A microscope camera with a C-mount needs a carrier that slides in a fixed 28 mm bore and also holds a reducing lens. Take the camera's flange face as the datum and measure downward. The camera's image plane lies 17.5 mm above it, and its thread is 25.4 mm with 32 threads an inch, 4 mm long. The lens is 20 mm across, 3.5 mm thick at its edge, and is put in from the camera's side. Its flat lower face belongs 48.5 mm below the image plane, and it needs an opening of at least 17 mm. The fixed bore is open from 22 mm down to a ledge at 39 mm. The carrier must have 3 mm of travel each way and is locked by a set screw from the side, 30 mm down. A camera weighs about 2 N. Sixty a year.

Camera, lens and sliding surface must share one axis, so the outside, the lens seat and the C-mount thread are turned in one chucking, from aluminium.

The outside is 27.96 mm, which leaves 0.04 mm of play in the bore. The camera's flange rests on the shoulder between this and the 25.4 mm thread.

The lens lies on a ledge 48.5 - 17.5 = 31 mm below the flange. A seat of 20.1 mm runs from there to the top, so the lens drops in through the thread and is cemented. Under the thread's root, 24.3 mm, that leaves a wall of 2.1 mm. Below the ledge the bore is 18 mm.

The sleeve goes on 5 mm below the lens and ends 36 mm under the flange. That is 3 mm short of the fixed ledge, which gives the travel downward. Raised by 3 mm, its end still lies below the set screw.

The model, in FreeCAD:

```python
"""Camera sleeve. Ends in a C-mount: 1 inch, 32 threads. z points up to the camera, whose flange face lies at z = 47."""

import FreeCAD as App
import Part
from FreeCAD import Vector

PLAY = 0.04  # running clearance, on the diameter
RELIEF = {0.35: 1.3, 0.7: 1.3, 0.706: 1.3, 0.794: 1.3, 0.8: 1.5, 1: 1.5, 1.25: 2, 1.5: 2.5, 1.75: 3}  # pitch: width of the groove that a thread ends in
CAMERA_SLEEVE_D = 28
CAMERA_SLEEVE_Z = (11, 47)
REDUCER_D, REDUCER_Z = 20, 16  # this lens brings the image that the eyes see to the C-mount's plane, at half the size
C_MOUNT = (25.4, 0.794, 4)


def turned(profile):
    """Revolves an outline of (diameter, z) about z."""
    points = [Vector(d / 2, 0, z) for d, z in profile]
    face = Part.Face(Part.makePolygon(points + points[:1]))
    return face.revolve(Vector(0, 0, 0), Vector(0, 0, 1), 360)


def stud(m, shoulder, tip, pitch):
    """Outline of an outside thread, from the relief at its shoulder to the chamfer at its tip."""
    way = 1 if tip > shoulder else -1
    root, relief = round(m - 1.4 * pitch, 1), shoulder + way * RELIEF[pitch]
    return [(root, shoulder), (root, relief), (m, relief), (m, tip - way * (m - root) / 2), (root, tip)]


def fine_stud(thread, shoulder, way):
    d, pitch, length = thread
    return stud(d, shoulder, shoulder + way * length, pitch)


d, (low, top), seat, bore = CAMERA_SLEEVE_D - PLAY, CAMERA_SLEEVE_Z, REDUCER_D + 0.1, REDUCER_D - 2
result = turned([(bore, low), (d - 1, low), (d, low + 0.5), (d, top), *fine_stud(C_MOUNT, top, 1), (seat, top + C_MOUNT[2]), (seat, REDUCER_Z), (bore, REDUCER_Z)])

Part.show(result)
```
